The front door of our server cabinet is a bowed, perforated sheet-steel skin, open at top and bottom. Design the part that closes each end; 2,000 a year.

Datum: door centreline, and the face of the cabinet frame at y = 0, outward negative.

- The skin's inner surface is flat at y = −22.8 from x = ±297.8 to creases near ±220. Between them it is an arc of 918.8 mm radius, with its crest at y = −49.5. Its side edges fold back to y = −4, with a 5 mm inside radius at the fold.
- Two 18 mm square tubes with 2 mm walls run the door's height to 2.2 mm short of each end, centred at x = −287.7 and 240, y = −13.8. They need tying together at their ends.
- Rubber buffers, 3 mm thick when squeezed, land on the frame at x = ±282, 9 mm in from the door's end.
- A 100 N pull at a free corner must not twist the door by more than 20 mm.
- The door is washed and powder-coated after joining.

A plate cut to the skin's inner outline does two jobs: it holds the thin skin to its bow, and it joins the two tubes into a frame that resists twist. Laser cutting follows the arc without a special tool. The material is 1.5 mm DC01 steel, folded once and welded to skin and tubes.

The rear edge turns 15 mm along the door. Its outer face lies at y = −3, exactly one squeezed buffer from the frame, and the lip is 576 mm long, so both buffers at ±282 mm have a seat.

Washing would leave liquid trapped in the closed door. Thirteen 4 mm holes at 48 mm pitch drain it. The holes at x = −288 and 240 fall over the tube bores, so those drain and vent too.

The resistance to twist comes from the whole frame and has to be tested on a finished door.

CAD program (CadQuery, mm):

```python
"""Door cap. Closes an end of the front door, holds its bow and ties its stiles into a frame."""

from math import radians, tan
import cadquery as cq

MEDIUM = 1.5
THIN = 1.2
RELIEF = 1  # beyond the lip's ends, the plate stops this far short of the lip's bend
WIDTH = 600
SIDE = WIDTH / 2
DOOR_X = SIDE - 1
DOOR_Y = -24
DOOR_BACK = -4
DOOR_R = 5
BUMPER = 3
BUMPER_X = 282
CAP_LIP = 15
CAP_PITCH = 48
CREASE, BOW_R, BOW_ANGLE = 220, 920, 13.5


def rounded(corners, radii):
    """Closed outline with straight lines through the corners, and an arc at each but the ends."""
    corners = [cq.Vector(*c) for c in corners]
    here = corners[0]
    outline = cq.Workplane("XY").moveTo(here.x, here.y)
    for p, q, r in zip(corners[1:], corners[2:], radii):
        a, b = (p - here).normalized(), (q - p).normalized()
        reach = r * (b - a).Length / (b + a).Length
        start, here = p - a * reach, p + b * reach
        outline = outline.lineTo(start.x, start.y).tangentArcPoint((here.x, here.y), relative=False)
    return outline.lineTo(corners[-1].x, corners[-1].y).close()


back = -BUMPER - 2 * MEDIUM - RELIEF

# the inside face of the door's sheet
side = DOOR_X - THIN
front = DOOR_Y + THIN
crease = CREASE - THIN * tan(radians(BOW_ANGLE / 2))
apex = front - crease * tan(radians(BOW_ANGLE))
inside = [(-side, back), (-side, front), (-crease, front), (0, apex), (crease, front), (side, front), (side, back)]
radii = [DOOR_R, DOOR_R + THIN, BOW_R - THIN, DOOR_R + THIN, DOOR_R]

plate = rounded(inside, radii).extrude(-MEDIUM)

lip = (
    cq.Workplane("YZ")
    .moveTo(-BUMPER, -CAP_LIP)
    .lineTo(-BUMPER, -2 * MEDIUM)
    .tangentArcPoint((-2 * MEDIUM, 2 * MEDIUM))
    .lineTo(back - 1, 0)
    .lineTo(back - 1, -MEDIUM)
    .lineTo(-BUMPER - 2 * MEDIUM, -MEDIUM)
    .tangentArcPoint((MEDIUM, -MEDIUM))
    .lineTo(-BUMPER - MEDIUM, -CAP_LIP)
    .close()
    .extrude(BUMPER_X + 6, both=True)
)

# they drain the door and vent its stiles
holes = (
    cq.Workplane("XY", origin=(0, (DOOR_Y + DOOR_BACK) / 2, 0))
    .rarray(CAP_PITCH, 1, 13, 1)
    .circle(4 / 2)
    .extrude(-MEDIUM)
)

result = plate.union(lip).cut(holes)
```
